The rear cover of a serving robot is held from inside at four places, each by one small bracket on the deck plate. All four are the same piece, so 16,000 are needed a year.

At each place:

- the deck plate has one M4 threaded hole;
- the cover has one boss for a 3.5 mm tapping screw, its end upright and facing the bracket, 13 mm outward of the M4 hole and 29.7 mm above the plate;
- the tapping screw is driven from the inside, before the well for the dishes goes in.

A chair leg may push the cover inward with 50 N right at a boss, and the bracket must not stay bent. The moulded cover varies by a few tenths of a millimetre. The space is dry.

One screw down and one screw outward make an angle the obvious shape: a strip 18 mm wide with a single bend. It is laser-cut from 1.9 mm S235 and zinc-plated.

The foot is 21 mm long with its hole 13 mm from the outer face. The upright is 36.7 mm high with its hole at 29.7 mm, which leaves 7 mm of sheet above the centre. Both holes are 4.5 mm. Round a 3.5 mm screw that gives half a millimetre each way for the cover's variation.

The push decides the section. 50 N at about 29 mm makes 1.45 N m, and the foot is weakest at its hole, where 13.5 mm of width remains. That is 1,450 N mm / 8.1 mm³ = 180 MPa, below the 235 MPa at which the steel yields. In 1.5 mm sheet it would reach about 285 MPa and stay bent.

CAD program (CadQuery, mm):

```python
"""Collar bracket, which holds the rear cover. z is the height above the floor, with the deck plate's top at 222.35; x points outward, to the robot's rear, from the upright's outer face, so the M4 hole is at x = -13."""

import cadquery as cq

SHEET, BEND_R = 1.9, 2
CLEAR = {3: 3.4, 4: 4.5, 5: 5.5, 6: 6.6}  # clearance holes, ISO 273
PLATE_Z = 216
PLATE_T = 6.35
PLATE_TOP = PLATE_Z + PLATE_T
COLLAR_BOSS_Z = 252
COLLAR_FOOT = 13

bracket = (
    cq.Workplane("XZ")
    .polyline([
        (-COLLAR_FOOT - 8, PLATE_TOP),
        (0, PLATE_TOP),
        (0, COLLAR_BOSS_Z + 7),
        (-SHEET, COLLAR_BOSS_Z + 7),
        (-SHEET, PLATE_TOP + SHEET),
        (-COLLAR_FOOT - 8, PLATE_TOP + SHEET),
    ])
    .close()
    .extrude(18 / 2, both=True)
    .edges(cq.selectors.NearestToPointSelector((0, 0, PLATE_TOP)))
    .fillet(BEND_R + SHEET)
    .edges(cq.selectors.NearestToPointSelector((-SHEET, 0, PLATE_TOP + SHEET)))
    .fillet(BEND_R)
)

foot_hole = cq.Workplane("XY", origin=(-COLLAR_FOOT, 0, PLATE_TOP)).circle(CLEAR[4] / 2).extrude(2 * SHEET, both=True)
boss_hole = cq.Workplane("YZ", origin=(0, 0, COLLAR_BOSS_Z)).circle(CLEAR[4] / 2).extrude(2 * SHEET, both=True)

result = bracket.cut(foot_hole).cut(boss_hole)
```
